Each large joint of our picking arm needs a removable cover over its electronics; six a year.

Datum: where the joint's axis meets that of the side port. Heights run along the joint's axis.
- The housing ends in a slanted face. It crosses the axis at height 48 and rises 11° toward the port.
- The housing is 120 mm across up to height 36, then narrows evenly toward 115 mm at 62. The cover should continue this line.
- A 3 mm foam gasket on that face is to be squeezed to 2 mm.
- Four posts with M3 threads, 8 mm deep, end at height 58.6. They stand on a 47.5 mm radius, at 45° to the port's direction.
- A round circuit board, 104 mm across, lies at 47 to 48.6. Plugs and leads above it reach 64.3.

The cover meets dew, dust and twigs, and comes off whenever a lead is changed.

The leads reach 64.3 mm, so the inside top is at 65.5 and the outside at 68, with a 2.5 mm wall. The sides carry on the housing's taper and end in a rounded crown that twigs slide over.

The lower edge is cut at the same 11° as the housing, 2 mm above it measured square to the face. That gap sets the gasket's squeeze. Opposite the port the cover therefore reaches below the board, and with it off the plugs there can be reached from the side.

Four 9 mm bosses come down to the posts at height 58.6. They stop the cover, so tightening the screws cannot crush the foam further. The screws' recesses are 4 mm deep: 1 mm for an O-ring and 3 mm for the head, which so ends no higher than the cover's top. An M3 × 12 screw then passes the ring and 5.4 mm of plastic and enters the post by at least 5.6 mm.

The O-rings are of rubber, 3 mm in bore and 1 mm thick. The screw holes lie inside the gasket, and without the rings dew that gathers in the sunk recesses would creep through the 0.2 mm gap round each screw and down to the board. Once the cover rests on its posts, half a turn more of each screw squeezes its ring by 0.25 mm, a quarter of its thickness, which is enough. A screw that pulls only on rubber could shake loose, so its thread gets a drop of low-strength thread lock each time the cover goes on.

A slanted shell with inner bosses suits nylon powder printing in PA12. Six a year do not justify a mould. Paint closes the porous surface, down to the recesses' floors, on which the O-rings seal.

The part in build123d (millimetres):

```python
"""Large cap."""

from math import cos, hypot, radians, sin
from types import SimpleNamespace as Sizes
from build123d import *

DOWN = (0, 0, -1)
CUT = Mode.SUBTRACT
CLEARANCE = {2: 2.4, 3: 3.4, 4: 4.5, 5: 5.5, 6: 6.6, 8: 9, 10: 11, 12: 13.5, 16: 17.5}  # ISO 273
CAP_HEAD = {2: (3.8, 1.5), 3: (5.5, 2.5), 4: (7, 3), 5: (8.5, 4), 6: (10, 5), 8: (13, 6)}  # ISO 4762: head, key


def polar(r, angle, z=0):
    return r * cos(radians(angle)), r * sin(radians(angle)), z


def around(count, first=0):
    return [first + 360 * k / count for k in range(count)]


def chamfered(profile):
    """A profile's points; one written (r, z, c) becomes the two ends of a chamfer c."""
    points = []
    for k, (r, z, *c) in enumerate(profile):
        for other in (profile[k - 1], profile[(k + 1) % len(profile)]) if c else ():
            run = hypot(other[0] - r, other[1] - z)
            points.append((r + (other[0] - r) * c[0] / run, z + (other[1] - z) * c[0] / run))
        points += [] if c else [(r, z)]
    return points


def turned(profile, at=Location(), mode=Mode.ADD):
    """Revolves a profile of (radius, z) about z."""
    with BuildSketch(Plane.XZ) as section:
        Polygon(*chamfered(profile), align=None)
    add(at * Solid.revolve(section.sketch.face(), 360, Axis.Z), mode=mode)


def disc(d, z0, z1, at=Location(), mode=Mode.ADD):
    with Locations(at * Pos(0, 0, (z0 + z1) / 2)):
        Cylinder(d / 2, abs(z1 - z0), mode=mode)


def hole(at, along, d, depth, tap=0, thread=0, seat=None, ream=False, blind=False):
    """A drilled hole; tap and thread are its thread's size and depth, seat a counterbore's diameter and depth."""
    return Sizes(at=Vector(at), along=Vector(along).normalized(), d=d, depth=depth, tap=tap, thread=thread, seat=seat, ream=ream, blind=blind)


def plain(at, along, size, depth, sunk=0):
    return hole(at, along, CLEARANCE[size], depth, seat=(CAP_HEAD[size][0] + 0.5, sunk) if sunk else None)


def drill(holes, lead=0):
    """Cuts the holes; lead starts them that far outside a curved face."""
    cutters = []
    for h in holes:
        steps = [(h.d, h.depth)] + [(h.tap, h.thread)] * bool(h.tap) + [h.seat] * bool(h.seat)
        cutters += [Solid.make_cylinder(d / 2, depth + lead, Plane(h.at - h.along * lead, z_dir=h.along)) for d, depth in steps]
    add(cutters, mode=CUT)


SEAM = 2.5  # between a housing's end and the port that it turns against
RIM_SLANT = 11  # of the rim under the cap
GASKET_SQUEEZED = 2
CAP_WALL = 2.5
BOARD = 1.6
CAP_POST, CAP_SCREW_SUNK = 10, 4  # a screw's recess holds a 1 mm O-ring under the 3 mm head
SOLENOID_ANGLE, READER_ANGLE = 120, 240  # round the axis from the port
LARGE = Sizes(
    name="Large", od=120, out=65.35, side=70.5, port=114, rim=48, taper=36, neck=115, top=68, crown=6, posts=around(4, 45),
    spigot=100, spigot_length=10.5, cup=84, pocket=90, radial=(8, 4, 12), dowels=(4, 4, 12), proud=2, radial_in=4.6, collar=108.6,  # coupling
    gear=106, gear_z=(-54, -22), pilot=88, pilot_top=-17, gear_circle=96, gear_screws=(8, 4, 40),  # strain wave unit, size 25
    hub=84, hub_z=(-60, -45), hub_pilot=30, hub_circle=62, hub_screws=(8, 5, 16), web=6, dowel=4, spline=64, input=(25, 19),
    stator=(85, 53), stator_z=(-13, 9), rotor=(52, 42), land=80, shoulder=12, room=108, window=(20, 32),
    star=(62, 48, 30), star_z=(11, 13), spring=2, clip=1.5, groove=28.6, bearing=(25, 37, 7), bearing_z=19, plate_flange=5, plate_cup=68,
    solenoid=(16, 17, 8, 4), solenoid_r=29.5, lead_angle=180, lead_slot=(8, 35.5), lead_rise=49.5, encoder=40, reader=(14, 24, 8, 6), reader_screw=(3, 20),
    post_r=47.5, post=30, board=104, board_flat=42, tube=(16, 13), steady=(20, 10),
    bus=2.2, phase=2, motor_pitch=-3.5, drop=[(47, 0), (47, 34.5), (61, 28)], plug=(13, 2.6, 5), lying={"axis": 270, "port": 0, "motor": 180},  # cores of 1.5 and 1.3 mm2
    sockets={"axis": (0, 34), "port": (15, 0), "motor": (-20, 0), "axis data": (14, 32), "port data": (28, -16), "brake": polar(39, SOLENOID_ANGLE)[:2], "encoders": polar(39, READER_ANGLE)[:2]},
)
SMALL = Sizes(
    name="Small", od=76, out=48.65, side=46, port=72, rim=33, taper=26, neck=73.6, top=54, crown=5, posts=around(3, 60),
    spigot=62, spigot_length=8, cup=50, pocket=54, radial=(6, 3, 8), dowels=(3, 3, 10), proud=1.7, radial_in=3.8, collar=68,  # coupling
    gear=66, gear_z=(-39, -18), pilot=52, pilot_top=-16, gear_circle=59, gear_screws=(6, 3, 30),  # strain wave unit, size 14
    hub=50, hub_z=(-44, -34), hub_pilot=18, hub_circle=36, hub_screws=(6, 3, 12), web=5, dowel=3, spline=37, input=(13, 11),
    stator=(50, 30), stator_z=(-14, 0), rotor=(29, 22), land=47, shoulder=3, room=67, window=(12, 19),
    star=(37, 28, 18), star_z=(2, 3.5), spring=1.5, clip=1.2, groove=17, bearing=(15, 24, 5), bearing_z=9, plate_flange=4, plate_cup=40.5,
    solenoid=(10, 14, 5, 2.5), solenoid_r=17.6, lead_angle=20, lead_slot=(5, 21.25), lead_rise=30.5, encoder=24, reader=(9, 16, 6, 5), reader_screw=(2, 16),
    post_r=28.5, post=25, board=65, board_flat=26, tube=(10, 8), steady=(12, 6),
    bus=1.5, phase=1.2, motor_pitch=2.5, drop=[(29, -4), (29, 22), (40, 16.5)], plug=(8, 1, 2), lying={"axis": 0, "port": 55},  # cores of 0.5 and 0.34 mm2
    sockets={"axis": (-20, 0), "port": (17.5, -19), "motor": (21, 5), "axis data": (-2, -11), "port data": (5, -27), "brake": polar(22, SOLENOID_ANGLE)[:2], "encoders": polar(22, READER_ANGLE)[:2], "tool": (1, 28.5)},
)
for j in (LARGE, SMALL):
    j.end = SEAM - j.out
    j.socket, j.band = j.spigot_length + 1, 2 * j.radial_in
    j.plate_top = j.bearing_z + j.bearing[2] + 1
    j.board_z = j.shoulder + j.plate_flange + j.post
    j.disc_z = j.plate_top + 1.5
    j.magnet_z = j.plate_top + j.reader[2] + 1
    j.rim_plane = Plane((0, 0, j.rim), x_dir=(cos(radians(RIM_SLANT)), 0, sin(radians(RIM_SLANT))), z_dir=(-sin(radians(RIM_SLANT)), 0, cos(radians(RIM_SLANT))))
    j.port_face = Pos(j.side, 0, 0) * Rot(0, 90, 0)


def skin_profile(j, wall=0):
    """The outside of housing and cap: a barrel that narrows toward its top."""
    return [(0, j.end), (j.od / 2 - wall, j.end), (j.od / 2 - wall, j.taper), (j.neck / 2 - wall, j.top - j.crown), (j.neck / 2 - 0.5 - wall, j.top - wall), (0, j.top - wall)]


j = LARGE

boss_foot = j.board_z + BOARD + CAP_POST
with BuildPart() as part:
    turned(skin_profile(j))
    fillet(part.edges().sort_by(Axis.Z)[-1], j.crown - 1)
    turned([(r, z - 1 if z == j.end else z, *[2] * (r > 0 and z > j.top - j.crown)) for r, z in skin_profile(j, CAP_WALL)], mode=CUT)
    for a in j.posts:
        disc(9, boss_foot, j.top - 2, at=Pos(polar(j.post_r - 0.5, a)))
    split(bisect_by=j.rim_plane.offset(GASKET_SQUEEZED), keep=Keep.TOP)
    drill([plain(polar(j.post_r, a, j.top), DOWN, 3, j.top - boss_foot, sunk=CAP_SCREW_SUNK) for a in j.posts])

result = part.part
```
